Between a robot's tool flange and its gripper we want a distance piece that holds the gripper exactly 30 mm further out.

The flange follows ISO 9409-1-100-6-M8: 125 mm across, centring recess 63 H7 and 6 mm deep, six M8 on a 100 mm circle with one at 0°, and an 8 mm pin at 90° on the same circle. On the other side sits an adapter with a 63 mm spigot, 5 mm long. The same six screws and the same pin pass through both pieces into the flange.

Gripper and workpiece together weigh about 16 kg and bring up to 80 N·m of bending. Whatever this piece weighs comes off the robot's payload. The hall has oil mist. One robot takes one; 200 a year.

Everything here is round and centred, so I turn it from bar and then drill it. In 6061-T6 it weighs about 0.7 kg; steel would take 2 kg of the payload.

One end has a spigot of 62.98 mm, 5 mm long, which enters the flange's recess without touching its floor. The other end repeats the 63 mm recess for the adapter, so centring carries straight through. That recess runs 24 mm deep to a 6 mm web, with a 50 mm bore through the web and spigot.

The outside is 123 mm, just inside the flange's edge, so the full ring round the screws is in contact. Bending of 80 N·m on a ring that wide is slight, and the screws clamp it from end to end.

Six 9 mm holes pass the M8 screws. The pin's hole is reamed to 8 mm right through, since it has to set the angle of both neighbours. Black anodising protects the surface from handling and oil. It adds about 0.01 mm to each face, which would use up the spigot's 0.02 mm of play, so the sizes of spigot, recess and pin hole hold after anodising, and they are cut with that allowance.

The part in build123d (millimetres):

```python
"""Gripper spacer."""

from math import cos, hypot, radians, sin, tan
from typing import NamedTuple
from build123d import *

Z = Vector(0, 0, 1)
STOCK = 3  # sets how far the cutters of seats and flats reach above a face
PILOT_PLAY = 0.02  # off a spigot, which enters an H7 pilot
LEAD_IN = 0.6
CLEAR = {3: 3.4, 4: 4.5, 5: 5.5, 6: 6.6, 8: 9, 10: 11, 12: 13.5, 16: 17.5, 20: 22}


class Holes(NamedTuple):
    """Drilled holes that start at spots and run against out."""
    spots: list
    out: Vector
    d: float
    depth: float
    pitch: float = 0  # tapped to depth
    spot: tuple = ()  # spot face or counterbore: diameter, and height above the hole's start
    reamed: bool = False
    runout: float = 3  # pitches that are drilled beyond the thread


class Seat(NamedTuple):
    """A stepped bore. A step is (diameter, depth); with a third word it is a fit, and has a lead-in."""
    at: tuple
    out: Vector
    steps: list
    over: float = 2 * STOCK  # how far the first step reaches above at


class Groove(NamedTuple):
    """A ring sunk in a face. With lead_in, what stands inside it is a spigot."""
    at: tuple
    out: Vector
    inner: float
    outer: float
    depth: float
    lead_in: float = 0


class Funnel(NamedTuple):
    """The lead-in of a bore that an O-ring enters: 30 degrees a side."""
    at: tuple
    out: Vector
    d: float
    depth: float = 2.5


class Flat(NamedTuple):
    """A milled face: all that stands on a rounded rectangle is taken off."""
    at: tuple
    out: Vector
    along: Vector
    length: float
    width: float
    radius: float = 1
    over: float = 4 * STOCK


def polar(radius, angle, centre=(0, 0)):
    return centre[0] + radius * cos(radians(angle)), centre[1] + radius * sin(radians(angle))


def circle(diameter, count, centre=(0, 0), start=None):
    """A bolt circle; it straddles its first axis unless start says otherwise."""
    start = 180 / count if start is None else start
    return [polar(diameter / 2, start + 360 * k / count, centre) for k in range(count)]


def on_z(z, points):
    return [(x, y, z) for x, y in points]


def cleared(spots, out, size, thickness, spot=()):
    return Holes(spots, out, CLEAR[size], thickness + 1, 0, spot)


def place(origin, z_way=Z, x_way=None):
    return Plane(origin=origin, x_dir=x_way, z_dir=z_way).location


def box(u0, u1, v0, v1, radius=0):
    return [(u0, v0, radius), (u1, v0, radius), (u1, v1, radius), (u0, v1, radius)]


def inset(corners, wall, least=3):
    """The corners of an anticlockwise outline, moved inward by wall."""
    moved = []
    for before, corner, after in zip(corners[-1:] + corners[:-1], corners, corners[1:] + corners[:1]):
        here = Vector(corner[:2])
        a, b = (Z.cross(way).normalized() for way in (here - Vector(before[:2]), Vector(after[:2]) - here))
        there = here + (a + b) * (wall / (1 + a.dot(b)))
        radius = corner[2] if len(corner) > 2 else 0
        moved.append((there.X, there.Y, radius and max(radius - wall * (1 if a.cross(b).Z > 0 else -1), least)))
    return moved


def outline(corners, on=Plane.XY):
    """A face through corners (u, v). A third number rounds the corner, or chamfers it if negative."""
    with BuildSketch() as sketch:
        Polygon(*[corner[:2] for corner in corners], align=None)
        for u, v, size in (corner for corner in corners if len(corner) > 2 and corner[2]):
            vertex = sketch.vertices().sort_by(lambda at: hypot(at.X - u, at.Y - v))[0]
            if size > 0:
                fillet(vertex, size)
            else:
                chamfer(vertex, -size)
    return on.location * sketch.face()


def turned(section, on=Plane.XY):
    """A section of (diameter, z) revolved about the z axis of a frame."""
    with BuildPart() as part:
        revolve(outline([(d / 2, *rest) for d, *rest in section], Plane.XZ), Axis.Z)
    return on.location * part.solid()


def block(corners, on, height, draft=0, edge=0):
    """An outline drawn out along its plane's normal, with draft and a rounded far edge."""
    way = on.z_dir * (1 if height > 0 else -1)
    with BuildPart() as part:
        extrude(outline(corners, on), abs(height), way, taper=0) if not draft else loft(
            [outline(corners, on), outline(inset(corners, abs(height) * tan(radians(draft)), 1), on.offset(height))], ruled=True)
        if edge:
            fillet(part.faces().sort_by(Axis(on.origin, way))[-1].edges(), edge)
    return part.solid()


def cutters(feature):
    """The room that a machined feature takes."""
    if isinstance(feature, Flat):
        half = feature.length / 2, feature.width / 2
        return [block(box(-half[0], half[0], -half[1], half[1], feature.radius), Plane(feature.at, feature.along, feature.out), feature.over)]
    if isinstance(feature, Groove):
        _, _, inner, outer, depth, lead = feature
        mouth = [(inner - 4 * lead, lead), (inner, -lead)] if lead else [(inner, 0.1)]
        return [turned([*mouth, (inner, -depth), (outer, -depth), (outer, mouth[0][1])], Plane(feature.at, z_dir=feature.out))]
    if isinstance(feature, Funnel):
        cone = [(feature.d + 2 * (z + feature.depth) * tan(radians(30)), z) for z in (-feature.depth - 1, 0.1)]
        return [turned([(0, cone[0][1]), *cone, (0, cone[1][1])], Plane(feature.at, z_dir=feature.out))]
    if isinstance(feature, Seat):
        section, level = [(0, feature.over)], feature.over
        for d, depth, *fit in feature.steps:
            mouth = min(level, 0)
            section += [(d + 2 * LEAD_IN, z) for z in sorted({level, mouth}, reverse=True)] + [(d, mouth - LEAD_IN)] if fit else [(d, level)]
            section.append((d, level := -depth))
        return [turned([*section, (0, level)], Plane(feature.at, z_dir=feature.out))]
    spots, out, d, depth, pitch, spot, reamed, runout = feature
    core, floor = (round(d - pitch + 0.01, 1), depth + runout * pitch) if pitch else (d - 0.3, depth + 1) if reamed else (d, depth)
    section = [(0, spot[1]), spot, (spot[0], 0), (d, 0)] if spot else [(0, 0.5), (d, 0.5)]
    section += [(d, -depth)] + ([(core, -depth), (core, -floor)] if core < d else [])
    tool = turned([*section, (0, -floor - core / 2 / tan(radians(59)))])
    return [place(at, out) * tool for at in spots]


def machine(*features):
    """Takes features off the part that is being built."""
    if features:
        add([cutter for feature in features for cutter in cutters(feature)], mode=Mode.SUBTRACT, clean=False)


FLANGE_D = 125
FLANGE_RECESS = 63
ISO_SPOTS, ISO_PIN = circle(100, 6, start=0), polar(50, 90)
SPACER_L = 30
ISO_SPIGOT = [(50, -5, -0.5), (FLANGE_RECESS - PILOT_PLAY, -5, -0.6), (FLANGE_RECESS - PILOT_PLAY, 0)]
SPACER = [*ISO_SPIGOT, (FLANGE_D - 2, 0, -0.5), (FLANGE_D - 2, SPACER_L, -0.5), (FLANGE_RECESS, SPACER_L, -0.4), (FLANGE_RECESS, 6), (50, 6)]
SPACER_HOLES = [cleared(on_z(SPACER_L, ISO_SPOTS), Z, 8, SPACER_L), Holes(on_z(SPACER_L, [ISO_PIN]), Z, 8, SPACER_L + 1, reamed=True)]

with BuildPart() as spacer:
    add(turned(SPACER))
    machine(*SPACER_HOLES)

result = spacer.part
```
